A status lamp must stand level near the front left corner of a robot's plastic roof, where the surface begins to round off. This part goes between lamp and roof.

Datum: the lamp's upright axis on the flat of the roof.
- The roof has a 22.5 mm hole here and is 4.3 mm thick.
- To the left, the roof begins to round down after 23 mm, with an 18 mm radius. Toward the front it does so after 16 mm, with a 40 mm radius.
- The lamp's base is 54 mm in diameter, with an M22 barrel 24 mm long. A nut 5 mm thick holds it from inside.
- The lamp weighs 65 g.
- Sun, rain, -20 to +45 °C; visible, in the roof's colour.
- 150 a year.

The underside has to fit a roof that falls away in two directions, while the top stays level. Milling that surface would cost more than the part is worth, and 150 a year do not pay for a mould. Printed in PA12 powder, the shape costs nothing extra. Paint seals it and matches the roof.

The seat is a slightly tapered round pad. Its top is 60 mm in diameter with a 2.5 mm edge radius, so the flat left is 55 mm and carries the whole 54 mm lamp base. The underside is the exact negative of the roof, which also keeps the pad from turning.

The top lies 9 mm above the roof. Pad, roof and nut then use 9 + 4.3 + 5 = 18.3 mm of the 24 mm barrel. The hole is 22.5 mm, as in the roof, so the nut clamps lamp, pad and roof together.

CAD program (build123d, mm):

```python
"""Lamp seat. A level seat for the status lamp on the rounded corner of the shell.

The origin is the robot's, on the floor under the drive axle: z points up, +x to the robot's left and -y forward.
The brief's datum, the lamp's axis on the flat of the roof, lies at (178, -89, 598).
"""

import math
from functools import cache
from build123d import *

AXLE_Z = 140
DRAFT = 2.6
SKIRT_X, SKIRT_Z, TOP_Z, EDGE_R = 238, 168, 598, 18
KNEE_Y, KNEE_Z, KNEE_R, SLOPE_ANGLE = -309, 272, 60, 29
BACK_TOP, BACK_FOOT, TAIL_END = (225, TOP_Z), (243, 345), (482, 278)
FENDER_X = 286
FENDER_R = 163
FENDER_ROOT_R = 177
NECK_Y = 48
NECK_A = 107
NECK_B = 160
NECK_Z = 638
NECK_FLARE = 10
PORT_UP = 333
LAMP_SEAT = (178, -89, 607)
LAMP_SEAT_D = 60
FITTING_HOLE = 22.5


def tan(angle):
    return math.tan(math.radians(angle))


def side_x(z):
    """Half the shell's width at a height."""
    return SKIRT_X - (z - SKIRT_Z) * tan(DRAFT)


def seat(x, y, z, way=(0, 0, 1)):
    """A place on a face, with its z pointing out of that face."""
    return Plane((x, y, z), z_dir=way).location


def outline(corners):
    """A polygon from corners (x, y) or (x, y, radius)."""
    area = sum(a[0] * b[1] - a[1] * b[0] for a, b in zip(corners, corners[1:] + corners[:1]))
    with BuildSketch() as sketch:
        Polygon(*[c[:2] for c in (corners if area > 0 else corners[::-1])], align=None)
        for corner in corners:
            if len(corner) > 2 and corner[2]:
                fillet(sketch.vertices().sort_by_distance((*corner[:2], 0))[0], corner[2])
    return sketch.sketch


def boss(d, places, z0, z1, mode=Mode.ADD):
    """A cylinder from z0 to z1 along the z of each place."""
    add([Solid.make_cylinder(d / 2, z1 - z0, Plane(p * Pos(0, 0, z0))) for p in places], mode=mode)


def drill(d, places, depth, start=0):
    """A hole into the face of each place, from start to depth."""
    boss(d, places, -depth, -start, Mode.SUBTRACT)


DOWN = (0, 0, -1)
SLOPE = Pos(0, KNEE_Y, KNEE_Z) * Rot(90 - SLOPE_ANGLE, 0, 0)  # y runs up the slope, z out of it


def on_side(y, z, s=1, sunk=0):
    """A place on the shell's left (1) or right (-1) wall."""
    return seat(s * side_x(z), y, z, (s, 0, tan(DRAFT))) * Pos(0, 0, -sunk)


def on_back(x, z):
    lean = (BACK_FOOT[0] - BACK_TOP[0]) / (BACK_TOP[1] - BACK_FOOT[1])
    return seat(x, BACK_TOP[0] + (TOP_Z - z) * lean, z, (0, 1, lean))


FITTINGS = {"camera": SLOPE * Pos(0, PORT_UP), "lamp": Pos(LAMP_SEAT), "stop": on_back(0, 530), "key": on_back(-80, 530), "microphone": on_back(80, 530)}


def shell_profile():
    foot = SKIRT_Z - 100
    return [(KNEE_Y - (KNEE_Z - foot) * tan(DRAFT), foot), (KNEE_Y, KNEE_Z, KNEE_R), (KNEE_Y + (TOP_Z - KNEE_Z) * tan(SLOPE_ANGLE), TOP_Z, 40),
            (*BACK_TOP, 30), (*BACK_FOOT, 15), (*TAIL_END, 24), (TAIL_END[0] + (TAIL_END[1] - foot) * tan(DRAFT), foot)]


def neck_cone(grow, z0, z1):
    """The oval plinth under the pan unit between two heights, grown all round."""
    with BuildPart() as cone:
        for z in (z0, z1):
            flare = grow + (NECK_Z - z) * tan(NECK_FLARE)
            with BuildSketch(Plane((0, NECK_Y, z))):
                Ellipse(NECK_A + flare, NECK_B + flare)
        loft()
    return cone.part


@cache
def shell_skin(t):
    """The shell as one solid, t under its outer face; the lamp seat needs only t = 0, the outer face itself."""
    with BuildPart() as skin:
        with BuildSketch(Plane.YZ):
            add(outline(shell_profile()))
            if t:
                offset(amount=-t)
        extrude(amount=FENDER_X, both=True)
        for s in (1, -1):
            split(bisect_by=Plane(on_side(0, SKIRT_Z, s, t)), keep=Keep.BOTTOM)
        walls = [f for f in skin.faces() if abs(f.normal_at().X) > 0.9]
        fillet([e for f in walls for e in f.edges() if e.center().Z > SKIRT_Z - 90], EDGE_R - t)
        for s in (1, -1):  # fenders: a cone round the axle with a drafted end
            with BuildPart() as fender:
                add(Solid.make_cone(FENDER_ROOT_R - t, FENDER_R - t, FENDER_X - 190, Plane((s * 200, 0, AXLE_Z), x_dir=DOWN, z_dir=(s, 0, 0))))
                split(bisect_by=Plane(seat(s * (FENDER_X - t), 0, AXLE_Z, (s, 0, tan(DRAFT)))), keep=Keep.BOTTOM)
                fillet(fender.faces().sort_by(Axis.X)[-(s > 0)].edges(), 9 - 0.85 * t)
        split(bisect_by=Plane.XY.offset(SKIRT_Z - 15 - t), keep=Keep.TOP)
        roots = [e for e in skin.edges() if abs(math.hypot((e @ 0.5).Y, (e @ 0.5).Z - AXLE_Z) + t - 172) < 3 and abs(abs((e @ 0.5).X) + t - side_x((e @ 0.5).Z)) < 0.2]
        fillet(roots, 16 + t)
        add(neck_cone(-t, TOP_Z - 40, NECK_Z - t))
        fillet([e for e in skin.edges(Select.LAST) if e.geom_type != GeomType.LINE and e.length > 30 and e.bounding_box().max.Z < TOP_Z + 1], 14 + t)
        fillet(skin.faces().sort_by(Axis.Z)[-1].edges(), 7 - 0.85 * t)
    return skin.part


x, y, top = LAMP_SEAT
with BuildPart() as pad:
    add(Solid.make_cone(LAMP_SEAT_D / 2 + 2, LAMP_SEAT_D / 2, 20, Plane((x, y, top - 20))))
    fillet(pad.faces().sort_by(Axis.Z)[-1].edges(), 2.5)
    add(shell_skin(0), mode=Mode.SUBTRACT)
    drill(FITTING_HOLE, [FITTINGS["lamp"]], 20)

result = pad.part
```
